Needed: the thumb-side edge of a robot's palm, 20 a year. It closes the index finger's channel and ties it to the next finger at the heel. Datum: index knuckle, x to the fingertip, y to the palm, z to the little finger.
- Channel face at z −2.7. M2.5 screws at (0, 0), (−10, 5.7), (−52, 0); 2 mm pins at (−5.6, 0), (−15.25, 0.2), (−20.25, 0.2).
- Two pairs of 6.35 mm straps, front and back, grip both edges at x −45.6 and −22.9, in slots 15 mm high from floor to floor.
- A spring of 0.7 mm wire hooks on at x −64, y −4.7, z 0, and pulls 14 N.
- Two cord sheaths pass there at y 3, z 4, in a grommet for an 8 mm hole.
- An M2.5 tie bolt at x −69.3, y 3 clamps it to a face at z 13.2. That face runs at 3° to the finger, further off toward the fingertips.
- A knock puts 150 N on this end of the pin at −5.6, which reaches 1.3 mm into the sheet, the last 0.2 mm chamfered.

The rib has to be a side wall, a spring anchor and a foot on the tie bolt. One strip of 1.52 mm stainless 304, bent twice, does all three without extra joints. It is laser-cut and bent, and its holes are drilled in a jig afterwards, so that bending errors don't shift the foot's hole against those at the knuckle.

The strip is 17 mm high. Notches 1 mm deep and 6.55 mm wide in both edges fit the straps' 15 mm slots and stop the rib from sliding lengthwise.

The first bend makes a wall across the rear of the channel. Two 2 mm holes in it leave a 1.6 mm bar for the spring's hook, beside the 8 mm hole for the grommet. The second bend turns the foot 3° from the finger, flat on its neighbour.

The knock bears on the stop pin's hole over the 1.1 mm that the pin fills, with 150 / (2 × 1.1) = 68 MPa, a third of the 205 MPa at which 304 yields.

The part in build123d (millimetres):

```python
"""Index outer rib. The edge of the palm: bent in to a heel wall, and again to a foot on the tie bolt."""

import math
from collections import namedtuple
from build123d import *

SHEET_T = 1.52
STRAP_T = 6.35
M2, M25, M3, M4, M5 = 2, 2.5, 3, 4, 5
CLEAR = {M2: 2.2, M25: 2.7, M3: 3.2, M4: 4.3, M5: 5.3}  # clearance holes, ISO 273 fine
PIN_TIGHT = 1.98
PIN_FREE = 2.03
Finger = namedtuple("Finger", "x y fan first middle middle_travel spring")  # the knuckle's place in the hand, link lengths
FINGERS = {
    "Index": Finger(85, 31, 3, 35.5, 27, 75, "Return spring"),  # its stops halt it short of the thumb, however that is set
    "Middle": Finger(86.5, 10, 0, 39.5, 31, 90, "Return spring"),
    "Ring": Finger(84, -10, 0, 30, 27, 90, "Return spring"),
    "Little": Finger(78, -30, -2, 23.5, 23, 75, "Little return spring"),  # and this one short of the strap
}
GAP = 5.4  # between a finger's side plates
FINGER_W = GAP + 2 * SHEET_T
RIVET_D = 3
RIVET_FLARE = 0.3
KNUCKLE_STOP = (5.6, 180)
GUIDE = (-10, 5.7)  # tendon guide, from the knuckle
STOP_X = -22.5
STOP_L = 9.5
STOP_PINS = [(STOP_X + 2.25, 0.2), (STOP_X + STOP_L - 2.25, 0.2)]
STOP_PIN_HOLE = 2.1  # drilled in the ribs; the sheath always thrusts the stop's pins against the same side
SPRING_Y = -4.7


def polar(r, angle, about=(0, 0)):
    return about[0] + r * math.cos(math.radians(angle)), about[1] + r * math.sin(math.radians(angle))


RIB_H, KNUCKLE_R, NOTCH = 17, 7.5, 1  # depth of the ribs
BAY = 2 * FINGERS["Middle"].y - FINGER_W  # between the two wrist ribs
STRAPS_X = (39.3, 62)
COMB_PLAY = 0.1
TIE = (16.5, 3)
RIB_HEEL = 12.5
HEEL_WALL = 21
STUB_FROM, STUB_SCREW = 30, 33
SHEATH_HOLE, SHEATH_HOLE_AT = 8, (3, 4)  # both sheaths of a side pass the heel wall together, clear of the tie bolt: height, and inward from the outer finger
HOOK_HOLE = 2
HOOK_BAR = 1.6


def tangent(a, b):
    """Heading of the line that leaves circle a for circle b, with both on its left."""
    lean = max(-1, min(1, round((a[2] - b[2]) / math.dist(a[:2], b[:2]), 12)))
    return math.atan2(b[1] - a[1], b[0] - a[0]) + math.asin(lean)


def belt(*wheels):
    """A face bounded by tangents and arcs, anticlockwise round circles (x, y, r). A negative r is a hollow, 0 a corner."""
    headings = [tangent(a, b) for a, b in zip(wheels, wheels[1:] + wheels[:1])]

    def rim(wheel, heading):
        return Vector(wheel[0] + wheel[2] * math.sin(heading), wheel[1] - wheel[2] * math.cos(heading))

    edges = []
    for k, wheel in enumerate(wheels):
        come, go = headings[k - 1], headings[k]
        turn = (go - come) % math.tau if wheel[2] > 0 else -((come - go) % math.tau)
        start, end, onward = rim(wheel, come), rim(wheel, go), rim(wheels[(k + 1) % len(wheels)], go)
        if (end - start).length > 1e-5:
            edges.append(Edge.make_three_point_arc(start, rim(wheel, come + turn / 2), end))
        if (onward - end).length > 1e-5:
            edges.append(Edge.make_line(end, onward))
    return Face(Wire(edges))


def bent(*corners):
    """The section of a bent sheet along its middle line; the inner radius is one thickness."""
    points = [Vector(*c) for c in corners]
    ways = [(b - a).normalized() for a, b in zip(points, points[1:])]
    right, left = [], []
    for k, point in enumerate(points):
        come, go = ways[max(k - 1, 0)], ways[min(k, len(ways) - 1)]
        if k in (0, len(ways)):
            side = Vector(go.Y, -go.X) * SHEET_T / 2
            right.append(((point + side).X, (point + side).Y, 0))
            left.append(((point - side).X, (point - side).Y, 0))
        else:
            centre = point + (go - come).normalized() * 1.5 * SHEET_T / math.cos(math.radians(come.get_angle(go) / 2))
            outer, inner = (centre.X, centre.Y, 2 * SHEET_T), (centre.X, centre.Y, -SHEET_T)
            right.append(outer if come.cross(go).Z > 0 else inner)
            left.append(inner if come.cross(go).Z > 0 else outer)
    return belt(*right, *reversed(left))


def bore(at, way, d, depth):
    """The room of a drilled hole."""
    return Solid.make_cylinder(d / 2, depth, Plane(origin=at, z_dir=way))


def holes(d, *centres):
    with BuildSketch() as circles:
        with Locations(*centres):
            Circle(d / 2)
    return circles.sketch


def flare(x, y, z):
    """A post's flared end, and the countersink for it, in a face at z."""
    return Solid.make_cone(RIVET_D / 2 + RIVET_FLARE, RIVET_D / 2, RIVET_FLARE, Plane(origin=(x, y, z), z_dir=(0, 0, -1)))


def rib_plate(finger, side, rear, cuts=(), third_post=False):
    """What all ribs share, in the finger's frame. Side -1 is the thumb side, under the screw heads; side 1 carries the posts."""
    f, half = FINGERS[finger], RIB_H / 2
    posts = [(0, 0), GUIDE] + [(STUB_SCREW - f.x, 0)] * third_post
    skew = side * (GAP + SHEET_T) / 2 * math.tan(math.radians(f.fan))
    with BuildPart() as rib:
        with BuildSketch(Plane.XY.offset(side * GAP / 2)):
            add(belt((GUIDE[0] + 2, 0, half), (0, 0, KNUCKLE_R), (GUIDE[0] + 2, 0, half), *[(x - f.x, y, r) for x, y, r in rear]))
            with Locations(*[((x - f.x) / math.cos(math.radians(f.fan)) - skew, y) for x in STRAPS_X for y in (-half, half)]):
                Rectangle(STRAP_T + 2 * COMB_PLAY, 2 * NOTCH, mode=Mode.SUBTRACT)
            add(holes(RIVET_D if side > 0 else CLEAR[M25], *posts), mode=Mode.SUBTRACT)
            add(holes(PIN_TIGHT if side > 0 else PIN_FREE, polar(*KNUCKLE_STOP)), mode=Mode.SUBTRACT)
            add(holes(STOP_PIN_HOLE, *STOP_PINS), mode=Mode.SUBTRACT)
            with Locations((-f.x, 0)):
                for cut in cuts:
                    add(cut, mode=Mode.SUBTRACT)
        extrude(amount=side * SHEET_T)
        if side > 0:
            add([flare(*p, FINGER_W / 2) for p in posts], mode=Mode.SUBTRACT)
    return rib.part


def square_end(x, r):
    return (x + r, RIB_H / 2 - r, r), (x + r, r - RIB_H / 2, r)


def knuckle(finger):
    """A finger's frame in the hand."""
    f = FINGERS[finger]
    return Pos(f.x, f.y) * Rot(0, 0, f.fan) * Rot(90, 0, 0)


finger = "Index"

side = -1 if finger == "Index" else 1
hand, wall = knuckle(finger).inverse(), HEEL_WALL - FINGERS[finger].x + SHEET_T / 2
foot_y, leg, joint = -side * (BAY / 2 + FINGER_W + SHEET_T / 2), side * (GAP + SHEET_T) / 2, STUB_FROM - 3
toe, bolt = ((hand * Pos(x, foot_y, TIE[1])).position for x in (RIB_HEEL, TIE[0]))
along = (bolt - toe).normalized()
corner = toe + along * (wall - toe.X) / along.X
leg_plate = rib_plate(finger, side, square_end(joint, 0), third_post=True)
with BuildPart() as rib:
    add(leg_plate)
    with BuildSketch(Plane.XZ):
        add(bent((joint - FINGERS[finger].x, leg), (wall, leg), (wall, corner.Z), (toe.X, toe.Z)))
    extrude(amount=RIB_H / 2, both=True)
    hook = [(HOOK_HOLE, SPRING_Y + s * (HOOK_HOLE + HOOK_BAR) / 2, 0) for s in (-1, 1)]
    for d, y, z in hook + [(SHEATH_HOLE, SHEATH_HOLE_AT[0], -side * SHEATH_HOLE_AT[1])]:
        add(bore((wall - SHEET_T / 2, y, z), (1, 0, 0), d, SHEET_T), mode=Mode.SUBTRACT)
    across = along.cross(Vector(0, 1, 0))
    add(bore(bolt - across * SHEET_T, across, CLEAR[M25], 2 * SHEET_T), mode=Mode.SUBTRACT)

result = rib.part
```
